- Gives the left guide rail of a vertical lift a true seat on a welded mast whose own face is only as flat as rolled tube.
- Datum: the mast's axis, and heights from its foot. The mast is 120 mm wide with 12 mm corner radii, and 2,455 mm high.
- Rail: 20 mm wide, centred 40 mm left of the axis, 55 to 2,435 mm up. It has 40 screws M5 at 60 mm pitch, whose ends reach 11 mm below its foot.
- End stop: a block from 2,454 to 2,504 mm up, held by an M10 screw 44 mm from the axis and 2,468 mm up, which reaches 10 mm in.
- Head cheek: a 6.35 mm plate on the mast's left side, its inner face 60 mm from the axis, from 2,370 mm up to beyond the stop. It is welded to the pad's outer edge.
- Belt: 30 mm wide on the mast's centreline. Its clamp, 53 mm wide, rides with the lift between the two rail pads, 3.3 mm off the mast's face; keep 28 mm clear of the axis.
- Loads: about 490 N from each guide block; at a missed stop, 3.5 kN upward and 3.9 kN pull on the M10 screw.
- 600 a year, dusty hall.

The seat has to be straight after welding, so the pad must be thick enough to grind and to hold the threads. Bright flat bar of 32 x 12 mm serves. The rail screws reach 11 mm in, which leaves 1 mm, less what grinding takes. Their holes are therefore drilled and tapped on, 3 mm into the mast's 8 mm wall, so that no screw bottoms.

The bar lies from 28 to 60 mm off the axis. That carries the full rail, leaves 13 mm beside the belt and 1.5 mm beside its clamp, and puts the outer edge over the mast's rounded corner, where the gap makes a natural weld groove. A weld on the inner edge must stay within 3 mm, to pass under the clamp. The rail's holes therefore run 4 mm off the bar's middle, while the M10 hole sits on it.

It starts 10 mm below the rail and runs 2,459 mm up to the stop's top edge, 49 mm above the mast, so the M10 thread goes right through into free air. This end must be welded to the head cheek: in a missed stop the screw pulls and the stop's top edge presses 36 mm higher, and 3.9 kN x 36 mm = 140 N m would put 266 MPa on the bar alone at the M10 hole, over the 235 MPa at which S235 yields. S235 suits the weld. The seat is ground and tapped once the mast is straight, and stays uncoated.

CAD program (build123d, mm):

```python
"""Rail pad."""

from build123d import *

SIDES = (-1, 1)
DECK = 7.94
LIFT_DOWN, LIFT_UP, CARRIAGE_Z = -300, 1500, 1001
LIFT_ENDS = (CARRIAGE_Z + LIFT_DOWN, CARRIAGE_Z + LIFT_UP)
OVERRUN = (130, 80)
PAD_X, PAD_W, PAD_T, RAIL_X, RAIL_Z = 44, 32, 12, 40, 1575
RAIL_L = 2380
RAIL_PITCH = 60
RAIL_HOLES = 40
CARRIAGE_HALF = 145
BUFFER_H = 50
STOP_H = 50
STOP_HOLE = 14
POST_TOP, STOP_Z = [end + s * (over + CARRIAGE_HALF + DECK + BUFFER_H) for s, end, over in zip(SIDES, LIFT_ENDS, OVERRUN)]
PAD_LOW, PAD_TOP = -RAIL_L / 2 - 10, STOP_Z + STOP_H - RAIL_Z
Z = Vector(0, 0, 1)
UP = (Align.CENTER, Align.CENTER, Align.MIN)
CUT = Mode.SUBTRACT


def facing(point, way, x_way=None):
    return Plane(Vector(point), x_dir=x_way, z_dir=way).location


def block(x0, x1, y0, y1, z0, z1, mode=Mode.ADD):
    with Locations(((x0 + x1) / 2, (y0 + y1) / 2, (z0 + z1) / 2)):
        Box(abs(x1 - x0), abs(y1 - y0), abs(z1 - z0), mode=mode)


def boss(d, points, way, length, mode=Mode.ADD):
    with Locations(*[facing(p, way) for p in points]):
        Cylinder(d / 2, length, align=UP, mode=mode)


def drill(d, points, way, depth):
    boss(d, points, way, depth, CUT)


RAIL_SCREWS = [(k - (RAIL_HOLES - 1) / 2) * RAIL_PITCH for k in range(RAIL_HOLES)]


def pad_blank(side):
    """x runs up the rail's middle from its mid-length, 1,245 mm above the mast's foot; y points left, and z = 0 is the rail's seat."""
    middle = side * (RAIL_X - PAD_X)
    block(PAD_LOW, PAD_TOP, middle - PAD_W / 2, middle + PAD_W / 2, -PAD_T, 0)
    drill(5, [(u, 0, 0) for u in RAIL_SCREWS], -Z, PAD_T)
    drill(10, [(STOP_Z + STOP_HOLE - RAIL_Z, middle, 0)], -Z, PAD_T)


with BuildPart() as pad:
    pad_blank(-1)

result = pad.part
```
